On a portion conveyor, the belt needs support between the cutter and the nose. Please design that support.

Distances are from the middle of the cutter, along the belt. Two rails run on either side, with inner faces 136 mm apart and upper edges level with the belt's underside where the nose begins, at 802 mm. From there the belt climbs to the lift, 45 mm above those edges at the cut. Up to 65 mm from the datum, the space between them belongs to a moving lift. A cross bar 14 mm thick, centred at 762 mm, moves 3 mm up and down. It belongs to the tilting nose, whose two side plates lie against the rails' inner faces and reach back to 747 mm. A fixed round bar, 28 mm thick, crosses at 192 mm, its top 20 mm below the rails' edges. The belt is 120 mm wide and carries about 30 N of dough.

This piece must also hold the two rails parallel, since the whole frame is pulled off and handled for washing every day. Dough and water get under the belt. Volume is 150 a year.

The piece has two jobs, a slide for the belt and a tie between the rails, and one channel does both. It is 2 mm 304 stainless, laser-cut and folded, 136 mm wide, so that it fits between the rails and sets their distance.

Its flat side faces up, 0.5 mm below the rails' edges, so a tight belt just clears it at the nose end and a loaded one rests on it. Its 17 mm flanges point down along the rails and end 2.5 mm above the fixed bar. They stiffen the edges and give the welds something to hold, away from the belt.

It runs from 70 to 740 mm, 670 mm in all. That leaves 5 mm to the lift's space, 15 mm to the cross bar and 7 mm to the nose's side plates, which need room to move.

The inside radius is one thickness, 2 mm. The ends stay open, so wash water runs out.

The part in CadQuery (millimetres):

```python
"""Long bed, drawn upside down: its flat side lies on z = 0 and the flanges point up.

x = 0 is the middle of its length, 405 mm from the middle of the cutter.
"""

import cadquery as cq

SHEET = 2
RAIL_GAP = 136
LONG_BED = (-740, -70)
BED_H = 17


def span(pair):
    return pair[1] - pair[0]


width = RAIL_GAP
height = BED_H
t = SHEET
length = span(LONG_BED)

inside = (
    cq.Workplane("XY", origin=(0, 0, t))
    .box(length, width - 2 * t, height - t, centered=(True, True, False))
    .edges("|X and <Z")
    .fillet(t)
)

result = (
    cq.Workplane("XY")
    .box(length, width, height, centered=(True, True, False))
    .edges("|X and <Z")
    .fillet(2 * t)
    .cut(inside)
)
```
